- Holds a motor lead where it leaves a moving carriage, so that a tug on the cable never reaches its soldered ends.
- The lead is 5.5 mm across, with a rubbery jacket and six thin cores that must not be crushed. It runs level along a wall, with its middle 10 mm above the carriage's underside.
- Two M3 threads, 7 mm apart along the lead and 3.5 mm up, go into the same wall.
- The bay is 22 mm long along the lead and 13 mm high. Its lid is 15 mm from the wall, and a second lead, 5 mm thick, lies against the lid from 7.5 to 12.5 mm up.
- Fitters will tighten it by feel.
- 400 a year.

Tightening by feel must not decide how hard the lead is squeezed. So the clamp has a solid foot, 7 mm high, that the two screws pull flat against the wall. The jaw above it then always stops 4.5 mm from the wall and squeezes the 5.5 mm lead by 1 mm.

Two flutes, 0.7 mm deep and 5 mm apart, run across the lead. The jacket bulges into them, which resists a pull better than a plain face.

The clamp is 14 mm long, 12.5 mm high and 7 mm thick, which leaves 3 mm to the second lead. Its jaw is 2.5 mm thick, or 1.8 mm at the flutes.

It is milled from 6061-T6 and anodised: outline, jaw and flutes are cut from above in one setting.

CAD program (CadQuery, mm):

```python
"""Lead clamp. Its foot seats on the carriage at x = 0, and its jaw presses the motor lead against the same wall."""

import cadquery as cq

CLEARANCE = {3: 3.4, 4: 4.5, 5: 5.5}
DUCT_H = 6
DUCT_Z = 10
CLAMP_L = 14
CLAMP_T = 7
CLAMP_H = 12.5
CLAMP_GAP, FLUTE_D, FLUTE_DEPTH, FLUTE_SPAN = 4.5, 4, 0.7, 5  # screwed home, it squeezes the jacket by 1 and into two flutes
CLAMP_HOLE_SPAN, CLAMP_HOLE_Z = 7, 3.5


def row(count, pitch):
    """Evenly spaced places about zero."""
    return [(k - (count - 1) / 2) * pitch for k in range(count)]


def grid(xs, ys):
    return [(x, y) for x in xs for y in ys]


CLAMP_HOLES = grid(row(2, CLAMP_HOLE_SPAN), [CLAMP_HOLE_Z])
FLUTES = grid([FLUTE_D / 2 - FLUTE_DEPTH - CLAMP_GAP], row(2, FLUTE_SPAN))
DUCT_FLOOR = DUCT_Z - DUCT_H / 2

floor = cq.Workplane("XY").workplane(offset=DUCT_FLOOR)
gap = floor.moveTo(-CLAMP_GAP / 2, 0).rect(CLAMP_GAP, CLAMP_L).extrude(CLAMP_H)
flutes = floor.pushPoints(FLUTES).circle(FLUTE_D / 2).extrude(CLAMP_H)
holes = cq.Workplane("YZ").pushPoints(CLAMP_HOLES).circle(CLEARANCE[3] / 2).extrude(-CLAMP_T)

clamp = (
    cq.Workplane("XY")
    .moveTo(-CLAMP_T / 2, 0)
    .rect(CLAMP_T, CLAMP_L)
    .extrude(CLAMP_H)
    .cut(gap)
    .cut(flutes)
    .cut(holes)
)

result = clamp
```
